- Two of these, facing each other, hold a rod antenna below a servo's pivot on a drone's arm.
- Datum: the pivot, which runs along y; z up; the pair meets at x = 0.
- Antenna: ferrule of 32 mm, 30 mm long, with its shoulder at z = -88.
- Plug on the ferrule: 20 mm across, up to z = -38. Its 9 mm branch leaves along y at z = -44.
- Side plates: inner faces at y = ±25, each with holes for M4 screws at x = ±16, z = -44.
- Room: the fixed servo's rounded corners reach 19.8 mm from the pivot. Just above the pivot, the bracket's screw heads reach x = 24.65 mm. The pair swings up 90 degrees past both.
- Load: the servo's limit of 4.5 N m; the 0.45 kg rod has its centre 343 mm from the pivot.
- Weather: open air. Yearly need: 240.

Making both halves alike saves a second program and a second stock item. Each has two clearance holes on one side and two M4 threads, 14 mm deep, on the other, so a half turned round matches its partner.

I mill them from 6061. Each half stops 0.5 mm short of the middle, so the screws close on the ferrule before the faces meet. The 32 mm bore is 30 mm deep and takes the whole ferrule. The lower screws pass beside it, 7 mm above the bottom face, with 2.25 mm of metal between hole and bore.

Above, the bore narrows to 24 mm, leaving 2 mm round the plug. A 12 mm hole along y lets the branch out at either side. The top lies at z = -26, so the block clears the servo's corners by about 6 mm as it swings, and the bracket's screw heads by 1.3 mm. The width of 50 mm fills the space between the side plates, which screw into 9 mm threads.

The model, in FreeCAD:

```python
"""Antenna jaw. Half of the block that grips the antenna; z runs from the pivot."""

import FreeCAD as App
import Part
from FreeCAD import Vector

PITCH = {3: 0.5, 4: 0.7, 5: 0.8, 6: 1, 8: 1.25}
CLEAR = {3: 3.4, 4: 4.5, 5: 5.5, 6: 6.6}
FERRULE_D = 32
FERRULE_LENGTH = 30
HORN_SPAN = 50
JAW_DEPTH, JAW_TOP, JAW_BOTTOM, JAW_GAP, JAW_CHAMBER = 24, -26, -88, 0.5, 24
JAW_SCREW_Y, JAW_SCREWS, JAW_THREAD, YOKE_THREAD = 20.5, (-32, -81), 14, 9
YOKE_SCREW_X = 16
COAX_Z = -44
COAX_HOLE = 12
UP, DOWN = Vector(0, 0, 1), Vector(0, 0, -1)


def bore(shape, points, way, diameter, depth):
    """Holes sunk into the face that looks along way."""
    for point in points:
        shape = shape.cut(Part.makeCylinder(diameter / 2, depth, point, -way))
    return shape


def tap(shape, points, way, size, depth):
    """A blind thread, drilled two pitches deeper."""
    shape = bore(shape, points, way, size - PITCH[size], depth + 2 * PITCH[size])
    return bore(shape, points, way, size, depth)


part = Part.makeBox(JAW_DEPTH - JAW_GAP, HORN_SPAN, JAW_TOP - JAW_BOTTOM,
                    Vector(JAW_GAP, -HORN_SPAN / 2, JAW_BOTTOM))
part = bore(part, [Vector(0, 0, JAW_BOTTOM)], DOWN, FERRULE_D, FERRULE_LENGTH)
part = bore(part, [Vector(0, 0, JAW_TOP)], UP, JAW_CHAMBER, JAW_TOP - JAW_BOTTOM)
part = bore(part, [Vector(0, HORN_SPAN / 2, COAX_Z)], Vector(0, 1, 0), COAX_HOLE, HORN_SPAN)
part = bore(part, [Vector(JAW_DEPTH, -JAW_SCREW_Y, z) for z in JAW_SCREWS], Vector(1, 0, 0), CLEAR[4], JAW_DEPTH)
part = tap(part, [Vector(JAW_GAP, JAW_SCREW_Y, z) for z in JAW_SCREWS], Vector(-1, 0, 0), 4, JAW_THREAD)
for s in (1, -1):
    part = tap(part, [Vector(YOKE_SCREW_X, s * HORN_SPAN / 2, COAX_Z)], Vector(0, s, 0), 4, YOKE_THREAD)

result = part.removeSplitter()
Part.show(result)
```
